In a robot's elbow, the stationary inner ring of a crossed roller bearing (240 mm bore, 270 mm outside) has to be held square, 34 mm off a machined face of the forearm, and this part fills that distance. A carrier of 240 mm diameter passes through ring and part into the forearm, and eight screws draw its shoulder against the ring with about 240 kN in all. The carrier's end then stands 0.2 mm clear of the floor of its seat in the forearm, so that the whole force passes through ring and part. The forearm's face is flat between 242 and 262 mm diameter, while everything outside 270 mm at the bearing turns with a lever. Yearly need: 500.

This is a plain ring in pure compression, so its two faces matter most. It is turned from 6061-T6 tube, in soft jaws because the wall is under 8 mm, and is left bare.

The length is 34 mm, +0.05/0, with the faces parallel within 0.02 mm. A spacer more than 0.2 mm short would let the carrier bottom in the forearm and leave the ring loose, and a general tolerance of ±0.3 mm would allow that. The bore of 240.4 mm clears the carrier by 0.2 mm all round: the carrier centres the bearing, and the spacer must not compete with it. The outside is 256 mm. That keeps it on the forearm's flat face and 7 mm inside the turning outer ring. Between the face's lead-in at 242 mm and the spacer's own chamfer, about 5,070 mm² bears, so 240 kN gives 47 MPa, well within the alloy. Edges are broken by 0.5 mm so that no burr lifts the ring.

The part in build123d (millimetres):

```python
"""Lever spacer."""

import math
from collections import namedtuple
from build123d import *

FLANGE_Z = -250
Bolts = namedtuple("Bolts", "circle count size")
Gear = namedtuple("Gear", "flange_d flange_t body_d back length output_d case output crank_r sun_r offset ratio kg")
FLANGE_GEAR = Gear(220, 22, 180, 12, 70, 156, Bolts(200, 12, 8), Bolts(134, 12, 8), 32, 11, 0, 57, 13)
OUTPUT_PILOT_L = 5
DRAIN_WAY_D = 32
FLANGE_GAUGE_R = 122
Motor = namedtuple("Motor", "flange flange_t body body_l cap cap_l pilot bolts shaft_d shaft_l centre kg")
MAIN_MOTOR = Motor(192, 16, 176, 165, 150, 38, 180, Bolts(215, 4, 12), 32, 58, 12, 25)
PIN_D = 40
BEARING_D = 68
BEARING_W = 19
SPACER_W = 9
SIDE_PLAY = 0.1
EYE_R = 50
EYE_W = 52
FORK_GAP = 56
SPACER_PROUD = (FORK_GAP - EYE_W) / 2  # of the small bearing spacers on the robot's 40 mm pins, not of this part
SPACER_L = SPACER_W - SIDE_PLAY / 2
PIN_HEAD_D = 90
PIN_HEAD_T = 9
STUD_FACE_Y = 143
STUD_SEAT_L = 38
STUD_RING_T = 2.5
PIN_STEP_D = 50
SHIM_T = 1
DISTANCE_D = 48
PIN_CAP_GAP = 1.5
DOG_HUB_R = 38
DOG_T = 25
DOG_BUSH_D = 44
DOG_SPIGOT = 10
CHEEK_GAP = 326
CHEEK_T = 44
CARRIER_FACE_Y = 84
CARRIER_SPIGOT = 10
ELBOW_MOTOR_Y = 158
RING_BORE = 240
RING_W = 25
WRIST_GAP = 190
WRIST_W = 270
WRIST_GEAR_Z = -150
TOOL_D = 200
TOOL_PILOT = 100
BORE_D = 63
BARREL_D = 78
ROD_D = 36
YOKE_FACE = 48
HEAD_X = 320
BARREL_SEAT = 12
YOKE_SEAT = 16
ROD_L = 350
PISTON_L = 30
ROD_THREAD_L = 30
DISH_T = 2
HUB_T = 20
HUB_D = 236
HUB_SPIGOT = 90
CROSS_TOP = -2 * DISH_T - HUB_T


def bevelled(profile):
    """A profile's points (r, z), with each corner (r, z, chamfer) broken."""
    points = []
    for k, (r, z, *chamfer) in enumerate(profile):
        for near in (profile[k - 1], profile[(k + 1) % len(profile)]) if chamfer else ():
            share = chamfer[0] / math.dist((r, z), near[:2])
            points.append((r + (near[0] - r) * share, z + (near[1] - z) * share))
        if not chamfer:
            points.append((r, z))
    return points


def half_section(profile):
    return Face(Wire.make_polygon([(r, 0, z) for r, z in bevelled(profile)]))


TIP_SEAT_Y, TIP_SEAT_D, TIP_SEAT_L = 78, 80, 20
PIN_R, PIN_STEP_R, ROD_R = PIN_D / 2 - 0.01, PIN_STEP_D / 2 - 0.01, (ROD_D - 0.07) / 2  # the rod is 36 f7 once it is chromed


def pin_profile(length, step=0):
    """step: from the head to the shoulder, if the pin has one."""
    neck = [(PIN_R, -step, 0.5), (PIN_STEP_R, -step, 1), (PIN_STEP_R, 0, 0.5)] if step else [(PIN_R, 0, 0.5)]
    return [(0, -length), (PIN_R, -length, 1.5), *neck, (PIN_HEAD_D / 2, 0, 0.5), (PIN_HEAD_D / 2, PIN_HEAD_T, 2), (0, PIN_HEAD_T)]


def tube_profile(bore, d, length):
    return [(bore / 2, 0, 0.5), (d / 2, 0, 0.5), (d / 2, length, 0.5), (bore / 2, length, 0.5)]


CARRIER_FOOT_Y = CARRIER_FACE_Y - CARRIER_SPIGOT
CARRIER_L = ELBOW_MOTOR_Y - CARRIER_FOOT_Y
CARRIER_SHOULDER = STUD_FACE_Y - CARRIER_FOOT_Y
TIP_BEARING_Z = WRIST_GAP / 2 - SPACER_L - TIP_SEAT_Y
TIP_MOUTH_Z, TIP_FLOOR_Z, TIP_LIP_R = TIP_BEARING_Z + SPACER_L - SPACER_PROUD, TIP_BEARING_Z - BEARING_W, DISTANCE_D / 2 + 0.8  # the lip keeps the grease in
GUIDE_D = 44
WIPER_L = 6
WIPER_COLLAR_D = 52
WIPER_COLLAR_L = 15
DOG_BUSH_L, DOG_BUSH_HEAD = DOG_T + 0.4, 12
TOOL_T = WRIST_GEAR_Z - FLANGE_GEAR.length - FLANGE_Z
TOOL_TOP, TOOL_RIM_R = TOOL_T + OUTPUT_PILOT_L, FLANGE_GAUGE_R + 6
BARREL_L = HEAD_X - YOKE_FACE + YOKE_SEAT + BARREL_SEAT
SEAL_GROOVE = 4
SEAL_DEPTH = 2.4
PISTON_GROOVE_D, PISTON_GROOVE_W, PISTON_LAND = 52, 4.2, 13  # ISO 7425-1
ROD_NECK_D, ROD_NECK_L = 20, 5
STUD_L = FORK_GAP + STUD_RING_T + STUD_SEAT_L - PIN_CAP_GAP
WRIST_PIN_L = SHIM_T + WRIST_W - PIN_CAP_GAP
PROFILES = {
    "fork_pin": pin_profile(143),
    "wrist_pin": pin_profile(WRIST_PIN_L, SHIM_T + (WRIST_W - WRIST_GAP) / 2),
    "trunnion_pin": pin_profile(SHIM_T + CHEEK_T + CHEEK_GAP + 34, SHIM_T + CHEEK_T),
    "rod_stud": [(0, -STUD_L), (PIN_R, -STUD_L, 1.5), (PIN_R, 0, 0.5), (EYE_R, 0, 0.5), (EYE_R, 12, 3), (0, 12)],
    "bearing_spacer": [(PIN_D / 2 + 0.1, 0, 0.5), (25, 0, 0.5), (25, 3), (BEARING_D / 2 - 0.2, 3, 0.5), (BEARING_D / 2 - 0.2, SPACER_L, 1.5),
                       (PIN_D / 2 + 0.1, SPACER_L, 1)],
    "lever_spacer": tube_profile(RING_BORE + 0.4, 256, STUD_FACE_Y - RING_W - CARRIER_FACE_Y),
    "wrist_bearing_seat": [(TIP_LIP_R, -TIP_SEAT_L, 0.5), (TIP_SEAT_D / 2 - 0.05, -TIP_SEAT_L, 1), (TIP_SEAT_D / 2 - 0.05, 0), (48, 0, 0.5), (48, TIP_MOUTH_Z, 2),
                           (BEARING_D / 2, TIP_MOUTH_Z, 1), (BEARING_D / 2, TIP_FLOOR_Z), (30, TIP_FLOOR_Z), (30, TIP_FLOOR_Z - 4), (TIP_LIP_R, TIP_FLOOR_Z - 4, 0.5)],
    "motor_carrier": [(MAIN_MOTOR.pilot / 2, 0, 1), (RING_BORE / 2 - 0.01, 0, 1), (RING_BORE / 2 - 0.01, CARRIER_SHOULDER), (130, CARRIER_SHOULDER, 0.5),
                      (130, CARRIER_L, 2), (MAIN_MOTOR.pilot / 2, CARRIER_L, 1)],
    "tool_flange": [(DRAIN_WAY_D / 2, 8, 1), (TOOL_PILOT / 2, 8), (TOOL_PILOT / 2, 0, 1), (TOOL_D / 2, 0, 1), (TOOL_D / 2, TOOL_TOP - 10), (TOOL_RIM_R, TOOL_TOP - 10, 1),
                    (TOOL_RIM_R, TOOL_TOP, 1), (FLANGE_GEAR.output_d / 2, TOOL_TOP, 1), (FLANGE_GEAR.output_d / 2, TOOL_T), (DRAIN_WAY_D / 2, TOOL_T, 1)],
    "wiper_collar": [(ROD_D / 2 + 0.5, 0, 0.5), (WIPER_COLLAR_D / 2 + 0.04, 0, 0.5), (WIPER_COLLAR_D / 2 + 0.04, WIPER_COLLAR_L, 1), (GUIDE_D / 2, WIPER_COLLAR_L, 0.5),
                     (GUIDE_D / 2, WIPER_COLLAR_L - WIPER_L), (ROD_D / 2 + 0.5, WIPER_COLLAR_L - WIPER_L)],
    "gripper_hub": [(35, CROSS_TOP - 8, 1), (HUB_SPIGOT / 2 - 0.02, CROSS_TOP - 8, 1), (HUB_SPIGOT / 2 - 0.02, CROSS_TOP), (HUB_D / 2, CROSS_TOP, 1),
                    (HUB_D / 2, -2 * DISH_T, 1), (TOOL_D / 2, -2 * DISH_T), (TOOL_D / 2, 0, 0.5), (TOOL_PILOT / 2 - 0.02, 0), (TOOL_PILOT / 2 - 0.02, 6, 1), (35, 6, 1)],
    "cylinder_barrel": [(BORE_D / 2, 0, 1.5), (BARREL_D / 2 - 0.03, 0, 1), (BARREL_D / 2 - 0.03, BARREL_L - 4 - SEAL_GROOVE),
                        (BARREL_D / 2 - SEAL_DEPTH, BARREL_L - 4 - SEAL_GROOVE), (BARREL_D / 2 - SEAL_DEPTH, BARREL_L - 4),
                        (BARREL_D / 2 - 0.03, BARREL_L - 4), (BARREL_D / 2 - 0.03, BARREL_L, 1), (BORE_D / 2, BARREL_L, 1.5)],
    "piston": [(0, 0), (BORE_D / 2 - 0.05, 0, 1), (BORE_D / 2 - 0.05, PISTON_LAND), (PISTON_GROOVE_D / 2, PISTON_LAND),
               (PISTON_GROOVE_D / 2, PISTON_LAND + PISTON_GROOVE_W), (BORE_D / 2 - 0.05, PISTON_LAND + PISTON_GROOVE_W),
               (BORE_D / 2 - 0.05, PISTON_L, 1), (0, PISTON_L)],
    "piston_rod": [(0, -ROD_THREAD_L), (12, -ROD_THREAD_L, 2), (12, -ROD_NECK_L), (ROD_NECK_D / 2, -ROD_NECK_L), (ROD_NECK_D / 2, 0),
                   (ROD_R, 0, 1.5), (ROD_R, ROD_L, 1.5), (ROD_NECK_D / 2, ROD_L), (ROD_NECK_D / 2, ROD_L + ROD_NECK_L), (12, ROD_L + ROD_NECK_L),
                   (12, ROD_L + ROD_THREAD_L, 2), (0, ROD_L + ROD_THREAD_L)],
    "dog_bush": [(10.5, -DOG_SPIGOT, 0.5), (DOG_BUSH_D / 2 - 0.05, -DOG_SPIGOT, 1), (DOG_BUSH_D / 2 - 0.05, DOG_BUSH_L), (DOG_HUB_R - 4, DOG_BUSH_L, 0.5),
                 (DOG_HUB_R - 4, DOG_BUSH_L + DOG_BUSH_HEAD, 2), (10.5, DOG_BUSH_L + DOG_BUSH_HEAD, 0.5)],
}
name = "lever_spacer"

with BuildPart() as part:
    revolve(half_section(PROFILES[name]), Axis.Z)

result = part.part
```
